The long member of a tow bar's handle slides in a hub bored 19.7 mm, and a 6.35 mm pin locks it there. Measured from the pin in its towing position, the hub reaches 23 mm back and 82 mm forward, and a 19 mm round crossbar lies flat across the rear end, 580 mm back. For stowing, the member slides forward and the same pin enters from the side; the crossbar must still lie flat and stay behind a lever that ends 75.5 mm behind the pin. A spring then passes over the member, its underside 13 mm above the axis. Hands pull or push with 1,000 N and steer with 100 N sideways at the crossbar. Outdoor use, with 3,000 wanted a year.

Steering decides the tube. At the hub's mouth 100 N × 557 mm = 56 Nm, and a 19 mm tube with a 1.5 mm wall sees 56,000 / 335 mm³ = 166 MPa. In S355 that is under half of yield. The same 19 mm leaves 0.7 mm in the bore for paint and sliding, and clears the spring by more than 3 mm.

The tip runs 60 mm ahead of the pin, so the hub holds 83 mm of tube. The towing hole is upright, on the line where steering bends the tube least. The stowage hole goes through sideways, 490 mm back, and parks the crossbar 5 mm behind the lever. Both are 6.7 mm and jig-drilled.

The rear end is hole-sawn to a saddle around the crossbar. Its ears stop 5 mm short of the crossbar's axis, so they stay blunt and don't burn away in welding.

The part in FreeCAD (millimetres):

```python
"""Shaft."""

import FreeCAD as App
import Part
from FreeCAD import Vector

WALL = 1.5
SHAFT_D, SHAFT_TIP = 19, -60  # the tip lies inside the hub
SHAFT_EAR = 5  # the saddle's ears end so far short of the crossbar's axis
CROSSBAR_X = 580
STOW = 490  # slid in so far, the crossbar lies flat behind the lever, and the pin goes in from the side
PIN_HOLE = 6.7

X, Y, Z = Vector(1, 0, 0), Vector(0, 1, 0), Vector(0, 0, 1)

length = CROSSBAR_X - SHAFT_EAR - SHAFT_TIP
tip = Vector(SHAFT_TIP, 0, 0)
shaft = Part.makeCylinder(SHAFT_D / 2, length, tip, X).cut(
    Part.makeCylinder(SHAFT_D / 2 - WALL, length, tip, X)
)

# saddle for the crossbar
saddle = Part.makeCylinder(SHAFT_D / 2, 2 * SHAFT_D, Vector(CROSSBAR_X, -SHAFT_D, 0), Y)

# towing hole and stowage hole
towing_hole = Part.makeCylinder(PIN_HOLE / 2, 2 * SHAFT_D, Vector(0, 0, -SHAFT_D), Z)
stowage_hole = Part.makeCylinder(PIN_HOLE / 2, 2 * SHAFT_D, Vector(STOW, -SHAFT_D, 0), Y)

result = shaft.cut(saddle).cut(towing_hole).cut(stowage_hole)
Part.show(result)
```
